- Insulating base of a three-pole 160 A, 690 V fuse switch, on a bare steel plate. Datum: its centre on the plate; y up, z out; mm.
- Links at x 0 and ±33: bodies 30 wide, swinging to y ±28.8. Blades 6 thick, lower edge z 27.
- Six contacts: jaws from y ±30.75, riser's inner face ±50.75, tail 30 wide with its underside at z 19, ending at ±86. Tapping screw 4.2 at ±63; nut plate 29.8 x 12.5 x 3 under the tail at ±77. Under each jaw lies a spring of 1 mm steel, its foot from y ±35.1 to ±48.1.
- Carrier: hinged at y −68, z 30, lifting off only at 70 degrees; about 125 N on each hinge side. Its side walls start at x ±50.95. Partitions at x ±16.5 reach y ±30.3 and z 8.7.
- Two snap-on guards, with skirts from x ±50.8.
- M4 plate screws at (±33, ±12.5).
- No 12 mm finger may reach a jaw with the carrier off.
- 20,000 a year.

Live copper lies a few millimetres above bare steel, so the base is a tray whose 2.5 mm floor is closed under every contact. It is moulded in flame-retardant glass-filled polyamide.

Each contact has its own room, 31.4 mm wide, which leaves 1.6 mm walls at the top between poles. A hood wall, 0.9 mm thick at its top, starts at y 29.4, just beyond the swinging link. Slots 7.2 mm wide pass the 6 mm blades and keep a finger out. Forked grooves between the hoods take the carrier's partitions.

Ribs stand against each contact's riser. A boss takes its screw, and a rib and a cross wall, 12.9 mm apart, keep the nut plate from turning.

The hinge pivots are 8 mm round with flats 5.5 mm apart, so a slotted hook can leave them at one angle only. Pivots, detent nubs and guard snaps all lie at z 30. The mould parts there, and one core draws all the rooms straight out.

The model, in CadQuery:

```python
"""Switch base."""

import math

import cadquery as cq

DRAFT = 0.6
FIX_HOLE = 4.5  # clearance for 4 mm screws
PILOT_D = 3.5
POLE = 33
POLES = (-POLE, 0, POLE)
BASE_W, BASE_L, BASE_H, FLOOR, CHANNEL_W = 101, 191, 44, 2.5, 31.4
FIXINGS = [(x, y) for x in (-POLE, POLE) for y in (-12.5, 12.5)]  # NH00 base: fixing holes 25 apart
PIVOT_Y = -68
PIVOT_Z = 30
PIVOT_D = 8
PIVOT_FLAT = 5.5
HOOK_X = 55
DETENT_Y, DETENT_H, SNAP_Y, SNAP_H = 40, 1.5, 85.5, 0.9
GUARD_EDGE = {"upper": 29, "lower": 31}
SLOT_W = 7.2
BLADE_Z, BLADE_H, HOOD_Y, HOOD_T = 27, 15, 29.4, 0.9
BETWEEN = (-POLE / 2, POLE / 2)
PARTITION_Z = 8.7
FORK_Y = 33.5
FORK_GAP = 2.6
COPPER_T = 2.5
STEP_Y = 52
TAIL_Z = 19
FIX_Y = 63
CLAMP_Y = 77
TAIL_END = 86
SPRING_ROOT = (35.1, 48.1)
NUT_W = 12.5
NUT_T = 3


def grow(outline, start, end, draft=DRAFT):
    """Extrudes an outline from start to end, narrowing by the draft."""
    solid = outline.extrude(abs(end - start), taper=draft)
    if end < start:
        solid = solid.mirror("XY")
    return solid.translate((0, 0, start))


def pad(width, y, start, end, x=(0,), ends=(1,), draft=DRAFT):
    """A rectangle at each x, from y[0] to y[1] or y long about the middle."""
    y0, y1 = y if isinstance(y, tuple) else (-y / 2, y / 2)
    centres = [(u, s * (y0 + y1) / 2) for s in ends for u in x]
    return grow(cq.Workplane("XY").pushPoints(centres).rect(width, y1 - y0), start, end, draft)


def boss(d, start, end, at, draft=DRAFT):
    return grow(cq.Workplane("XY").pushPoints(at).circle(d / 2), start, end, draft)


side, back, sill, nut = BASE_W / 2, HOOD_Y + HOOD_T, PARTITION_Z - 0.5, CLAMP_Y - NUT_W / 2
ends = (1, -1)
screws = [(x, s * FIX_Y) for s in ends for x in POLES]

base = pad(BASE_W, BASE_L, PIVOT_Z, 0).union(pad(BASE_W, BASE_L, PIVOT_Z, BASE_H))

# A trough for the links, and beyond each hood wall a room for one contact
base = (
    base.cut(pad(CHANNEL_W, 2 * HOOD_Y, BASE_H, FLOOR, x=POLES, draft=0.55))
    .cut(pad(2 * POLE, 2 * HOOD_Y, BASE_H, sill, draft=0.55))
    .cut(pad(CHANNEL_W, (back, BASE_L / 2 + 2), BASE_H, FLOOR, x=POLES, ends=ends, draft=0.55))
    .union(pad(FORK_GAP + 2.6, (HOOD_Y, FORK_Y + 1.4), FLOOR, BASE_H, x=BETWEEN, ends=ends, draft=0.55))
    .cut(pad(FORK_GAP, 2 * FORK_Y, BASE_H, sill, x=BETWEEN, draft=0.55))
    .cut(pad(SLOT_W, 2 * FORK_Y, BASE_H, BLADE_Z - 2, x=POLES, draft=0.55))
    .cut(pad(2 * POLE + CHANNEL_W, (-GUARD_EDGE["lower"], 0), BASE_H, BLADE_Z + BLADE_H, draft=0.55))
)

# Ribs that key each contact's riser, its screw boss, a nest for the nut plate, a rest for the tail and a finger wall
ribs = [x + s * 13 for x in POLES for s in (-1, 1)]
base = (
    base.union(pad(5.6, (SPRING_ROOT[1] + 0.3, STEP_Y - COPPER_T / 2), FLOOR, TAIL_Z - 4, x=ribs, ends=ends))
    .union(boss(9, FLOOR, TAIL_Z, screws))
    .union(pad(2.2, (FIX_Y, nut - 0.2), FLOOR, TAIL_Z, x=POLES, ends=ends))
    .union(pad(2.2, (FIX_Y, TAIL_END - 1), FLOOR, TAIL_Z - NUT_T - 0.2, x=POLES, ends=ends))
    .cut(boss(PILOT_D, TAIL_Z, FLOOR + 0.5, screws))
    .union(pad(CHANNEL_W, (nut + NUT_W + 0.2, TAIL_END - 0.5), FLOOR, TAIL_Z, x=POLES, ends=ends))
    .union(pad(CHANNEL_W, (BASE_L / 2 - 2.5, BASE_L / 2 - 0.7), FLOOR, TAIL_Z - 2, x=POLES, ends=ends))
    .cut(boss(FIX_HOLE, 0, FLOOR, FIXINGS, draft=0))
)

# Pivots with two flats, which let the lid off only when it is open
r, v = PIVOT_D / 2, PIVOT_FLAT / 2
u = math.sqrt(r**2 - v**2)
for s in (-1, 1):
    pivot = (
        cq.Workplane("YZ", origin=(s * (side - 1), PIVOT_Y, PIVOT_Z))
        .moveTo(-u, -v)
        .lineTo(u, -v)
        .threePointArc((r, 0), (u, v))
        .lineTo(-u, v)
        .threePointArc((-r, 0), (-u, -v))
        .close()
        .extrude(s * (HOOK_X - side + 1))
    )
    base = base.union(pivot)

# Nubs for the lid's detents and the guards' snaps
for y, high in ((DETENT_Y, DETENT_H), (SNAP_Y, SNAP_H), (-SNAP_Y, SNAP_H)):
    for s in (-1, 1):
        nub = (
            cq.Workplane("XZ", origin=(0, y, 0))
            .polyline(
                [
                    (s * (side - 0.45), PIVOT_Z - 2.4),
                    (s * (side + high), PIVOT_Z),
                    (s * (side - 0.45), PIVOT_Z + 2.4),
                ]
            )
            .close()
            .extrude(2, both=True)
        )
        base = base.union(nub)

result = base
```
